The sliding member of an electric leg: a nut drives its lower end along a screw, and its upper end pushes a joint.

Heights are from its own lower end, with the leg fully in:
- Nut: an M18 x 1 male thread enters 13 mm. Two M3 set screws, opposite each other at 6 mm, must lock it against 1.9 N m.
- The screw, 14 mm round, turns inside but does not travel. Its tip carries a 16.7 mm guide that needs a sliding bore, and a screw head that ends at 125.8 mm.
- Upper fitting: an M18 x 1 male thread 10 mm long, under a 22 mm shoulder.
- Outside: a plastic guide of 22.1 mm bore with a 22 x 1.5 O-ring, its top at 133 mm. The lower end runs in a 23 mm sleeve.
- Stroke 105 mm, up to 56 mm/s; push 1,000 N.

Thirty a year, for indoor use.

Guide and sleeve leave 22 mm outside, and the screw's tip guide asks for a 17 mm bore, so this is a tube. Strength is no issue: at the set screws' holes 114 mm² remains, and 1,000 N makes 9 MPa.

The length follows from the fully-in position. The upper fitting reaches 10 mm down, and its end must clear the screw head at 125.8 mm. A length of 137 mm leaves 1.2 mm there and keeps the top 4 mm outside the guide.

Both ends are tapped M18 x 1 for 15 mm, which leaves a 2 mm wall. At 6 mm an M3 thread crosses both walls, and its set screws bottom in the nut. At 9 mm radius each carries about 106 N.

Stainless 304 tube is turned and tapped from both ends, then ground outside, because the O-ring runs on it and no coating can wear through.

The model, in CadQuery:

```python
"""Push rod."""

import cadquery as cq

LEAD_IN = 0.5  # chamfer on the upper end's outer edge
ROD_M = 18
NUT_LOCK_M = 3
NUT_LOCK_Z = 6
ROD_D, ROD_BORE, ROD_L, ROD_THREAD = 22, 17, 137, 15

rod = (
    cq.Workplane("XY")
    .circle(ROD_D / 2)
    .extrude(ROD_L)
    .faces("<Z").edges().chamfer(0.3)
    .faces(">Z").edges().chamfer(LEAD_IN)
    .faces("<Z").workplane().cboreHole(ROD_BORE, ROD_M, ROD_THREAD)
    .faces(">Z").workplane().hole(ROD_M, ROD_THREAD)
)

nut_lock = (
    cq.Workplane("YZ", origin=(0, 0, NUT_LOCK_Z))
    .circle(NUT_LOCK_M / 2)
    .extrude(ROD_D, both=True)
)

result = rod.cut(nut_lock)
```
